A video radio, 44 × 30 mm underneath, gives off 5 W and must stay within 30 K of the outside air, even in a drone that stands still. Thermal tape joins the radio to its cooler, which rests on a 3 mm shelf over an opening 39.1 mm long and 32.8 mm wide, centred under the radio; a 30 mm square fan blows up from 16 mm below the shelf's top with about 4 m³/h, and equipment leaves 30 mm free to the front and rear of the centre. We need 150 a year.

With 5 W and a 30 K limit, the whole path to the outside air may cost at most 6 K/W. The air itself warms by about 4 K, which leaves 5.2 K/W for tape and cooler. Fins in the fan's stream do it. Eight fins, 1.2 mm thick and 12 mm deep, give with the base between them about 74 cm². I estimate 4 K/W, so 20 K plus the air's 4 K. The tape, taken as 0.25 mm thick with 1 W/(m K), adds 1 K over the radio's 13.2 cm². That puts the radio at about 25 K, still to be measured.

The section is constant, so a finned 6063 extrusion is sawn to 32 mm, deburred and black anodised. The fins run across the opening with 4.1 mm gaps. Below the shelf 9 mm of their depth is open at both ends, where the air leaves. They end 4 mm above the fan.

The base is 58 mm long and 2 mm thick. It carries the whole radio and rests on about 9.4 mm of shelf at each end.

The model, in FreeCAD:

```python
"""Heat sink. The radio lies on it, and its fins hang through the shelf into the fan's air. With 4 m3/h and 4 K/W, the radio's 5 W of heat raise it 24 K over the outside air."""

import FreeCAD as App
import Part
from FreeCAD import Vector

SINK, SINK_FIN, SINK_FINS, SINK_PITCH = (58, 32, 2), (1.2, 12), 8, 5.3  # the radio's heat sink: base, a fin, their number and pitch


def sink_section():
    """The base on z = 0, and the fins under it."""
    (long, width, base), (thick, high) = SINK, SINK_FIN
    profile = [(-long / 2, 0), (-long / 2, base), (long / 2, base), (long / 2, 0)]
    for i in reversed(range(SINK_FINS)):
        x = (i - (SINK_FINS - 1) / 2) * SINK_PITCH
        profile += [
            (x + thick / 2, 0),
            (x + thick / 2, -high),
            (x - thick / 2, -high),
            (x - thick / 2, 0),
        ]
    points = [Vector(x, -width / 2, z) for x, z in profile]
    return Part.Face(Part.makePolygon(points + points[:1]))


sink = sink_section().extrude(Vector(0, SINK[1], 0))

result = sink
Part.show(result)
```
